One part at each end of a robot's traverse beam has two jobs: it stops the carriage and anchors the drive belt.

Datum: the beam's top, its centreline, and plane P across the beam, where the carriage's shock absorber lands. The beam ends 44 mm outside P.

- The absorber's 12 mm button strikes on the centreline, 46.5 mm up, with 12.5 kN.
- The belt's end shoe, 50 wide and 40 long, slides 4 mm above the beam. Its outer end is 21 mm inside P, with two M6 threads 5.5 mm either side of centre, 11.5 mm up.
- The belt pulls inward with up to 2.4 kN and is tensioned from outside.
- Guide blocks pass 48 mm either side of centre. The carriage's underside, 34 mm up, comes to 14 mm inside P. At each end a 6 mm locating pin under it, 45 mm off centre, reaches down to 26 mm above the beam and comes to 37 mm inside P at one end, 50 mm at the other.

The beam is steel tube, 6 mm wall. 800 a year.

The blow lands high and the fixing is low, so the part is an upright with two long legs pointing inward under the carriage. It is milled from an aluminium block.

The upright is 22 mm thick and 92 mm wide. Two rows of M8 screws sit 42 and 70 mm from the outer edge, about which the blow tips the part. Each screw in the far row then sees about 3 kN. Each leg is 20 x 20 mm and weakest at the nearer row's counterbored hole, with 3,050 N × 28 mm / 546 mm³ = 156 N/mm². That is under 60% of 6061-T6's yield.

Between the legs a 4 mm sole carries the shoe. The channel is 52 mm wide, so the shoe can turn by no more than about 3°. Two M6 tension screws, tightened evenly, keep it square; they pass through the upright, with their heads in a recess 7 mm deep. At 92 mm wide the part clears the guide blocks by 2 mm a side, and the legs stay 14 mm below the carriage and 6 mm below its locating pin. The M8 heads stand 4 mm out of the legs, which leaves 2 mm under the pin.

The model, in build123d:

```python
"""Z stop. Takes the carriage's shock absorber and the screws that tension the belt; the belt's shoe slides on the sole between its legs."""

from dataclasses import dataclass, replace
from build123d import *

X, Y, Z = Vector(1, 0, 0), Vector(0, 1, 0), Vector(0, 0, 1)
CUT = Mode.SUBTRACT
UP = (Align.CENTER, Align.CENTER, Align.MIN)
CLEARANCE = {3: 3.4, 4: 4.5, 5: 5.5, 6: 6.6, 8: 9, 12: 13.5}
COUNTERBORE = {3: 6.5, 4: 8, 5: 9.5, 6: 11, 8: 14}
CAP = "ISO4762"
SUNK = "ISO10642"


@dataclass
class Bolts:
    """A set of like screws or dowels. spots lie on the face of the tapped piece; the heads look along way, grip above it."""

    frame: Location
    d: int
    length: int
    grip: float
    way: Vector
    spots: list
    kind: str = CAP

    def seats(self, frame=Location(), lift=0.0):
        return [frame.inverse() * self.frame * Plane(Vector(spot) + self.way * lift, z_dir=self.way).location for spot in self.spots]

    @property
    def first(self):
        return replace(self, spots=self.spots[:1])


@dataclass
class Damper:
    """A hydraulic shock absorber with a threaded body; joules is what it takes in one blow."""

    d: int
    pitch: float
    body: int
    stroke: int
    joules: int
    flats: int  # of its lock nut
    out: int  # how far the body stands out of its seat
    button: int = 6

    @property
    def reach(self):
        return self.out + self.stroke + self.button


Z_DAMPER = Damper(20, 1.5, 64, 15, 160, 24, 8)
DAMPER_GAP = 3  # from the end of a stroke to its shock absorber
SEAT_H = 4  # the traverse rails' milled seats, over the beam's top
BEAM = Pos(0, 100, 429)  # middle of the traverse beam's top, which a riser holds over the moulding machine
SADDLE = BEAM * Pos(0, 0, SEAT_H)
BOOM = SADDLE * Pos(-108, -1030, 132.5)  # nose of the demoulding beam, on its rail face
SLIDE = BOOM * Pos(30, 440, 0)  # X carriage, on the face of its blocks
ARM = SLIDE * Pos(75, 0, -358.5)  # foot of the vertical arm
Z_RANGE = (-928, 1072)
Z_STOP, Z_STOP_RECESS = (22, 92, 52), (13, 7)  # the recess for the tension screws' heads: wide, deep
Z_STOP_FOOT = (61, 20, 20)  # two legs beside the belt: long, wide, high
SHOE_L = 40
SHOE_SCREW_Z = 7.5
TENSION_Y = (-5.5, 5.5)  # two screws pull each shoe, keep it from twisting and set the belt's track
Z_BELT_L, Y_BELT_L = 2350, 1285
SADDLE_X = (-236, 92)
Z_STOP_X = Z_RANGE[1] + SADDLE_X[1] + Z_DAMPER.reach + DAMPER_GAP
ARM_D = 60
ARM_L = 1420
Y_BELT_X, Y_BELT_FROM = -28, ARM_L - Y_BELT_L  # the vertical arm's own belt, which this part doesn't touch
Z_BELT_AT = SADDLE
Y_BELT_AT = ARM * Plane((Y_BELT_X, -ARM_D / 2, Y_BELT_FROM + Y_BELT_L / 2), x_dir=Z, z_dir=-Y).location
SHOES = [belt * Rot(0, 0, turn) * Pos((length - SHOE_L) / 2, 0, 0) for belt, length in ((Z_BELT_AT, Z_BELT_L), (Y_BELT_AT, Y_BELT_L)) for turn in (180, 0)]
Z_STOPS = [BEAM * Rot(0, 0, turn) * Pos(Z_STOP_X, 0, 0) for turn in (180, 0)]


def spots_of(places, points):
    return [tuple((place * Pos(*point)).position) for place in places for point in points]


def way_of(place, way):
    return (place * Pos(way)).position - place.position


def bolts_on(places, d, length, grip, way, points, kind=CAP):
    return Bolts(Location(), d, length, grip, way_of(places[0], way), spots_of(places, points), kind)


Z_STOP_BOLTS = bolts_on(Z_STOPS, 8, 25, 16, Z, [(x, side * (Z_STOP[1] - Z_STOP_FOOT[1]) / 2, 0) for x in (-48, -20) for side in (-1, 1)])
SHOE_END = [(SHOE_L / 2, y, SHOE_SCREW_Z) for y in TENSION_Y]
Z_TENSION_BOLTS = [bolts_on([shoe], 6, 55, Z_STOP_X + Z_STOP[0] - Z_STOP_RECESS[1] - Z_BELT_L / 2, X, SHOE_END) for shoe in SHOES[:2]]


def block(x, y, z, mode=Mode.ADD):
    """A box between the limits given."""
    with Locations((sum(x) / 2, sum(y) / 2, sum(z) / 2)):
        Box(abs(x[1] - x[0]), abs(y[1] - y[0]), abs(z[1] - z[0]), mode=mode)


def about(size, middle=0.0):
    return middle - size / 2, middle + size / 2


def outline(corners, plane=Plane.XY, voids=()):
    """A sketch through the corners (u, v) or (u, v, radius), less the voids."""
    with BuildSketch(plane) as sketch:
        for loop, mode in ((corners, Mode.ADD), *((void, CUT) for void in voids)):
            face = Face(Wire.make_polygon([corner[:2] for corner in loop]))
            for radius in sorted({corner[2] for corner in loop if len(corner) > 2}):
                rounded = [Vector(corner[:2]) for corner in loop if corner[2:] == (radius,)]
                face = face.fillet_2d(radius, [v for v in face.vertices() if any((Vector(v) - c).length < 1e-6 for c in rounded)])
            add(face, mode=mode)
    return sketch.sketch


def frame_of(u, v, radius=None):
    return [(a, b, radius) if radius else (a, b) for a, b in ((u[0], v[0]), (u[1], v[0]), (u[1], v[1]), (u[0], v[1]))]


def prism(corners, axis, span, mode=Mode.ADD, voids=()):
    """An outline extruded over span: along X it is drawn in (y, z), along Y in (x, z), along Z in (x, y)."""
    plane = Plane.YZ.offset(span[0]) if axis is X else Plane.XZ.offset(-span[0]) if axis is Y else Plane.XY.offset(span[0])
    extrude(outline(corners, plane, voids), span[1] - span[0], dir=axis, mode=mode)


def clearance(bolts, frame, sunk=0.0):
    """Through holes for the screws, with counterbores so deep."""
    with Locations(*bolts.seats(frame)):
        Cylinder(CLEARANCE[bolts.d] / 2, bolts.grip, align=UP, mode=CUT)
    if sunk:
        with Locations(*bolts.seats(frame, bolts.grip)):
            Cylinder(COUNTERBORE[bolts.d] / 2, sunk, align=UP, mode=CUT)
    if bolts.kind == SUNK:
        head = 1.12 * bolts.d
        with Locations(*bolts.seats(frame, bolts.grip - head + 1)):
            Cone(1, head, head - 1, align=UP, mode=CUT)


(length, width, height), (reach, leg, high) = Z_STOP, Z_STOP_FOOT
with BuildPart() as part:
    prism(frame_of((-reach, length), about(width), 5), Z, (0, height))
    block((-reach, 0), about(width), (high, height), CUT)
    prism(frame_of((-reach - 10, 0), about(width - 2 * leg), 6.5), Z, (SEAT_H, high), CUT)
    clearance(Bolts(Location(), Z_STOP_BOLTS.d, 0, Z_STOP_BOLTS.grip, Z, Z_STOP_BOLTS.spots[4:]), Z_STOPS[1], high - Z_STOP_BOLTS.grip)
    clearance(Z_TENSION_BOLTS[1], Z_STOPS[1])
    with BuildSketch(Plane.YZ.offset(length)):
        with Locations((0, SEAT_H + SHOE_SCREW_Z)):
            SlotCenterToCenter(TENSION_Y[1] - TENSION_Y[0], Z_STOP_RECESS[0])
    extrude(amount=-Z_STOP_RECESS[1], mode=CUT)

result = part.part
```
